Our walking robot needs a soft tip on each of its six feet, to grip smooth floors and quieten the steps.

It fits on a flat plastic finger, 9 mm wide and 4 mm thick. With the toe's mouth as datum, the finger reaches 15 mm in, and its end corners are cut by 2 mm. Each edge has two barbs, 0.5 mm high, at 4 to 7 mm and 8.5 to 11.5 mm. Beside the finger, the foot leaves a gap 16.6 mm wide for the first 8 mm. The tip may reach 22 mm from the mouth.

A foot carries 12 N in a slow walk, more at footfall, and meets the floor at changing angles. Users push a new one on by hand and use no glue. We need 3,000 a year.

Grip and a hand fit both call for rubber. The toe is a plain cap, pressed in a two-part mould that parts at the mouth, with a core for the pocket.

The pocket is 8.8 × 3.8 mm, 0.2 mm under the finger each way, so the wall is always stretched. It has no grooves for the barbs: the rubber gives way round them, and the core pulls straight out.

Outside it is 14 × 10 mm. That leaves 2.6 mm of wall at the edges and 3.1 mm on the flats, and 1.3 mm each side in the foot's gap for the wall to swell over the barbs.

The cap is 19 mm long, so 4 mm of rubber lies between the finger's end and the floor. The end is a half circle, and the long edges are rounded at 4.5 mm. The foot can tilt either way and still land on a round surface.

The part in FreeCAD (millimetres):

```python
"""Toe. A rubber cap, open at x = 0, that is pushed over the foot's finger."""

import FreeCAD as App
import Part
from FreeCAD import Vector

FOOT_T = 4
TOE_MOUTH, TOE_TIP, TOE_W, TOE_T, TOE_R = 14, 33, 14, 10, 4.5
FINGER_TIP = 29
FINGER_W = 9
TOE_GRIP = 0.2


def cut_rectangle(width, height, cut, z):
    x, y = width / 2, height / 2
    points = [
        Vector(x, y - cut, z),
        Vector(x - cut, y, z),
        Vector(cut - x, y, z),
        Vector(-x, y - cut, z),
        Vector(-x, cut - y, z),
        Vector(cut - x, -y, z),
        Vector(x - cut, -y, z),
        Vector(x, cut - y, z),
    ]
    return Part.Face(Part.makePolygon(points + points[:1]))


length, deep = TOE_TIP - TOE_MOUTH, FINGER_TIP - TOE_MOUTH

r, z = TOE_W / 2, -TOE_T / 2
a, b = Vector(0, -r, z), Vector(length - r, -r, z)
c, d = Vector(length - r, r, z), Vector(0, r, z)
outline = Part.Wire([
    Part.LineSegment(a, b).toShape(),
    Part.Arc(b, Vector(length, 0, z), c).toShape(),
    Part.LineSegment(c, d).toShape(),
    Part.LineSegment(d, a).toShape(),
])
toe = Part.Face(outline).extrude(Vector(0, 0, TOE_T))

# top and bottom rims, but not the edges of the mouth
rims = [
    e for e in toe.Edges
    if abs(abs(e.CenterOfMass.z) - TOE_T / 2) < 1e-4 and e.CenterOfMass.x > 1e-4
]
toe = toe.makeFillet(TOE_R, rims)

pocket_t = FOOT_T - TOE_GRIP
pocket = cut_rectangle(2 * deep, FINGER_W - TOE_GRIP, 2, -pocket_t / 2)
toe = toe.cut(pocket.extrude(Vector(0, 0, pocket_t)))

result = toe
Part.show(result)
```
